- Case body of a two-syringe bench pump; carries drive and controls. 800 a year. Wiped with ethanol.
- Datum: x from mid-width, y from front, z from bench. Limit 280 x 220 mm.
- Deck, z 90, loaded 385 N along x or 12.4 N m about y: M4 screws at (-98.5,110/150), (81/105,108/152); 6 mm sliding posts at (77,93.5/166.5); a 24 mm pulley and its belt pass through at x 84.5–105.5, y 130; the pulley's set screw is reached from below at x 81.
- Panel from (y0,z25) to (y70,z90), v up it: display 95 x 54 at (0,50.5), M3 supports at (±48,14/87); keys 34 x 10 at (82,50.5), 52 x 10 at (82,27.5), M3 supports at (68/88,16), (60/106,58); 4 mm lamps at (98,70.5), (58/78/98,17).
- Rear (x,z): inlet 27.5 x 31.5 at (-90,45), M3 screws 40 apart; switch 19.2 x 12.9 at (-45,66); 9-pin D-sub at (15,36); M4 earth at (-45,32).
- Floor: M3 at x 0/±113, y 9.5/177.5.
- 25 W of heat; air enters front left.
- End plates 1.5 mm, flush at x ±122.5.

One sheet can form front, panel, deck, rear and floor lips, so the shell is a laser-cut blank of 1.5 mm DC01 with five bends, all of 1.5 mm inside radius. The ends stay open for the end plates.

The floor lips are 15 mm wide, which holds the M3 fixings and leaves a 157 mm opening to work through. An M3 thread has only three turns in this sheet, so those places are 4.2 mm holes for clinched nuts and standoffs.

The deck has a 29 x 26 mm hatch, which lets the 24 mm pulley out. The post holes are 6.5 mm, so the posts don't rub on the sheet.

Nine slots of 30 x 3 mm in the rear wall, on the right, let the heat out diagonally across from where the air enters. The end edges and the outside of the slots are broken by 0.3 mm for the hands. Powder coating covers the steel against wiping. It insulates, so the M4 earth and a 12 mm circle round it inside the rear wall are masked and stay bare.

The lamp holes are cut at 4.3 mm, and 0.06–0.1 mm of coating closes them to 4.1–4.2 mm, so the 4 mm lamps go in. Holes of 4 mm would close to 3.8–3.9 mm and keep them out.

CAD program (CadQuery, mm):

```python
"""Shell."""

from math import atan2, degrees
import cadquery as cq

CLEAR = {3: 3.4, 4: 4.5}
CLINCH_HOLE = 4.2  # for M3 clinch nuts and standoffs
WIDTH, DEPTH, DECK_Y, DECK_Z, NOSE_Z, SKIRT_Z = 245, 187, 70, 90, 25, 11
SHEET, LIP = 1.5, 15
SECTION = [(LIP, SKIRT_Z), (0, SKIRT_Z), (0, NOSE_Z), (DECK_Y, DECK_Z), (DEPTH, DECK_Z), (DEPTH, SKIRT_Z), (DEPTH - LIP, SKIRT_Z)]
SLOPE = degrees(atan2(DECK_Z - NOSE_Z, DECK_Y))
PANEL = cq.Plane(cq.Location((0, 0, NOSE_Z), (SLOPE, 0, 0)))  # outside of the slope, y up it
REAR = cq.Plane(origin=(0, DEPTH, 0), xDir=(1, 0, 0), normal=(0, -1, 0))  # outside of the rear wall, z inward
LIP_SCREWS = [(x, y) for x in (-113, 0, 113) for y in (9.5, DEPTH - 9.5)]
VENT = (30, 3)
VENT_PITCH = 7
VENTS = 9
REAR_VENTS_AT = (75, 55)
EDGE_BREAK = 0.3  # on the cut edges that a hand meets
WINDOW = (96, 55)
SCREEN_V = 50.5
OPENING = (WINDOW[0] + 1, WINDOW[1] + 1)  # in the steel, 0.5 larger all round than the window in the printed film that covers the panel
SCREEN_SCREWS = [(x, SCREEN_V + v) for x in (-48, 48) for v in (-36.5, 36.5)]
KEY_X = 82
KEY_H = 10
JOG_V = 50.5
JOG_W = 34
RUN_V = 27.5
RUN_W = 52
LAMPS = {"power": (98, 70.5), "run": (58, 17), "pause": (78, 17), "stop": (98, 17)}
LAMP_HOLE = 4.3  # lets 4 mm lamps in after powder coating
KEY_SCREWS = [(68, 16), (88, 16), (60, 58), (106, 58)]
INLET_AT, INLET_CUT, INLET_SCREWS = (-90, 45), (27.5, 31.5), 40
SWITCH_AT = (-45, 66)
SWITCH_CUT = (19.2, 12.9)
EARTH_AT, REMOTE_AT, REMOTE_CUT, REMOTE_SCREWS = (-45, 32), (15, 36), (19.8, 11.3), 25
JACK_HOLE = 3.1
AXIS_Y = 130
END_X = -85
END_L = 27
SEAT_X = 62
END_SCREWS = [(-END_L / 2, y) for y in (-20, 20)]
SEAT_SCREWS = [(x, y) for x in (19, 43) for y in (-22, 22)]
HATCH, HATCH_X = (29, 26, 2), 30.5  # pulley and belt come off through the hatch in the deck
POST_X = 15
POST_Y = 36.5
POST_HOLE = 6.5
SIDES = (-1, 1)


def around(centre, pitch):
    """Two places along x about a centre."""
    return [(centre[0] + s * pitch / 2, centre[1]) for s in SIDES]


def case_block(inset):
    section = cq.Workplane("YZ", origin=(-WIDTH / 2, 0, 0)).polyline(SECTION[1:-1]).close()
    if inset:
        section = section.offset2D(-inset)
    return section.extrude(WIDTH).edges("|X").fillet(2 * SHEET - inset)


def rounded(width, height, radius):
    return cq.Sketch().rect(width, height).vertices().fillet(radius)


def d_shape(width, height):
    return cq.Sketch().trapezoid(width, height, 80, angle=180).vertices().fillet(2)


gap = cq.Workplane("XY", origin=(0, DEPTH / 2, SKIRT_Z + SHEET / 2)).box(WIDTH, DEPTH - 2 * LIP, SHEET)
shell = case_block(0).faces("|X").edges().chamfer(EDGE_BREAK).cut(case_block(SHEET)).cut(gap)

# screen, keys, lamps and standoffs
shell = (
    shell.copyWorkplane(cq.Workplane(PANEL))
    .pushPoints([(0, SCREEN_V)])
    .placeSketch(rounded(*OPENING, 0.5))
    .cutBlind(-SHEET)
    .pushPoints([(KEY_X, JOG_V)])
    .slot2D(JOG_W + 2, KEY_H + 2)
    .cutBlind(-SHEET)
    .pushPoints([(KEY_X, RUN_V)])
    .slot2D(RUN_W + 2, KEY_H + 2)
    .cutBlind(-SHEET)
    .pushPoints(list(LAMPS.values()))
    .circle(LAMP_HOLE / 2)
    .cutBlind(-SHEET)
    .pushPoints(SCREEN_SCREWS + KEY_SCREWS)
    .circle(CLINCH_HOLE / 2)
    .cutBlind(-SHEET)
)

# deck: screws, posts and hatch
block_screws = [
    (x + dx, AXIS_Y + dy)
    for x, screws in ((END_X, END_SCREWS), (SEAT_X, SEAT_SCREWS))
    for dx, dy in screws
]
shell = (
    shell.copyWorkplane(cq.Workplane("XY", origin=(0, 0, DECK_Z)))
    .pushPoints(block_screws)
    .circle(CLEAR[4] / 2)
    .cutBlind(-SHEET)
    .pushPoints([(SEAT_X + POST_X, AXIS_Y + s * POST_Y) for s in SIDES])
    .circle(POST_HOLE / 2)
    .cutBlind(-SHEET)
    .pushPoints([(SEAT_X + HATCH_X, AXIS_Y)])
    .placeSketch(rounded(*HATCH))
    .cutBlind(-SHEET)
)

# sockets, switch and earth stud
shell = (
    shell.copyWorkplane(cq.Workplane(REAR))
    .pushPoints([INLET_AT])
    .placeSketch(rounded(*INLET_CUT, 0.5))
    .cutBlind(SHEET)
    .pushPoints([SWITCH_AT])
    .placeSketch(rounded(*SWITCH_CUT, 0.5))
    .cutBlind(SHEET)
    .pushPoints(around(INLET_AT, INLET_SCREWS))
    .circle(CLINCH_HOLE / 2)
    .cutBlind(SHEET)
    .pushPoints([REMOTE_AT])
    .placeSketch(d_shape(*REMOTE_CUT))
    .cutBlind(SHEET)
    .pushPoints(around(REMOTE_AT, REMOTE_SCREWS))
    .circle(JACK_HOLE / 2)
    .cutBlind(SHEET)
    .pushPoints([EARTH_AT])
    .circle(2)
    .cutBlind(SHEET)
)

# air outlet
vent_x, vent_z = REAR_VENTS_AT
vent_rims = cq.selectors.BoxSelector(
    (vent_x - VENTS * VENT_PITCH / 2, DEPTH - 0.1, vent_z - VENT[0] / 2 - 1),
    (vent_x + VENTS * VENT_PITCH / 2, DEPTH + 0.1, vent_z + VENT[0] / 2 + 1),
)
shell = (
    shell.copyWorkplane(cq.Workplane(REAR))
    .pushPoints([(vent_x + (i - (VENTS - 1) / 2) * VENT_PITCH, vent_z) for i in range(VENTS)])
    .slot2D(*VENT, angle=90)
    .cutBlind(SHEET)
    .edges(vent_rims)
    .chamfer(EDGE_BREAK)
)

lip_holes = (
    cq.Workplane("XY", origin=(0, 0, SKIRT_Z))
    .pushPoints(LIP_SCREWS)
    .circle(CLINCH_HOLE / 2)
    .extrude(SHEET)
)
result = shell.cut(lip_holes)
```
